Design the fixed axle for a roller of a truck's moving mast stage; there are four per truck, so 600 a year. It stands on the back of a steel channel, located by a blind hole 12 mm in diameter and 6 mm deep, and carries a sealed roller with a 40 mm bore, 28 mm wide and 88.4 mm across, which must turn 5 mm clear of the channel and is kept on by a DIN 471 circlip. The roller's load is 17 kN across the axle; a 20 mm plastic pad in the axle's free end, backed by a 3 mm disc and about 2 mm of shims, slides on a web 42.3 mm from the channel's back.

Everything here is round about one axis, so the stub is turned from S355 bar, which also welds well to the channel. An 11.8 mm pilot, 5 mm long, centres it in the blind hole. A 52 mm collar gives room for the weld, and its 5 mm thickness holds the roller clear.

The seat is 40.03 mm in diameter, a light press fit. The load acts 14 mm from the collar, so it bends the 40 mm section with 238 N m, or 38 MPa.

The stub ends at 39 mm, which leaves 3.3 mm to the sliding web. A pocket 20 mm wide and 14 mm deep takes shims, disc and pad, and the pad stands out far enough to reach the web. The pocket starts beyond the section that bends most, and leaves almost 9 mm of wall under the circlip groove.

CAD program (build123d, mm):

```python
"""Blind stub."""

from build123d import *

CIRCLIP = {25: (23.9, 1.3, 1.2, 4.4, 3, 2, 4.2), 40: (37.5, 1.85, 1.75, 6, 4.4, 2.5, 5.6), 45: (42.5, 1.85, 1.75, 6.7, 4.7, 2.5, 5.6)}  # DIN 471: groove, slot, ring, lug, back, eye, gap
BEARING_GRIP = 0.03  # interference of a pressed bearing ring
ROLLER = (40, 88.4, 28)
ROLLER_COLLAR = 5
ROLLER_STUB_L = 39
THRUST_D = 20
THRUST_SINK = 14
STUB_PILOT = (12, 6)


def outline(points, plane):
    """A closed sketch; a third number rounds that corner."""
    with BuildSketch(plane) as sketch:
        Polygon(*[p[:2] for p in points], align=None)
        for u, v, *radius in points:
            if radius and radius[0]:
                fillet(sketch.vertices().sort_by_distance((u, v, 0))[0], radius[0])
    return sketch.sketch


def turn(profile, mode=Mode.ADD):
    """A profile of (radius, z), revolved about z."""
    revolve(outline(profile, Plane.XZ), axis=Axis.Z, mode=mode)


def groove(d, z):
    """The profile of a DIN 471 groove that starts at z."""
    floor, slot, *_ = CIRCLIP[round(d)]
    return [(d / 2, z), (floor / 2, z), (floor / 2, z + slot), (d / 2, z + slot)]


def lead_in(d, z, c=1):
    """A shaft's chamfered end."""
    return [(d / 2, z - c), (d / 2 - c, z)]


def turned(profile):
    with BuildPart() as part:
        turn(profile)
    return part.part


ROLLER_SEAT = ROLLER[0] + BEARING_GRIP
ROLLER_JOURNAL = [(26, 0), (26, ROLLER_COLLAR), (ROLLER_SEAT / 2, ROLLER_COLLAR), *groove(ROLLER_SEAT, ROLLER_COLLAR + ROLLER[2]), *lead_in(ROLLER_SEAT, ROLLER_STUB_L, 0.6),
               (THRUST_D / 2 + 0.5, ROLLER_STUB_L), (THRUST_D / 2, ROLLER_STUB_L - 0.5), (THRUST_D / 2, ROLLER_STUB_L - THRUST_SINK), (0, ROLLER_STUB_L - THRUST_SINK)]
PILOT_R, PILOT_END = STUB_PILOT[0] / 2 - 0.1, 1 - STUB_PILOT[1]
BLIND_STUB = [(0, PILOT_END), (PILOT_R - 0.5, PILOT_END), (PILOT_R, PILOT_END + 0.5), (PILOT_R, 0), *ROLLER_JOURNAL]


def make_blind_stub():
    """It carries a roller of the inner mast; shims lie behind its thrust pad."""
    return turned(BLIND_STUB)


result = make_blind_stub(*())
```
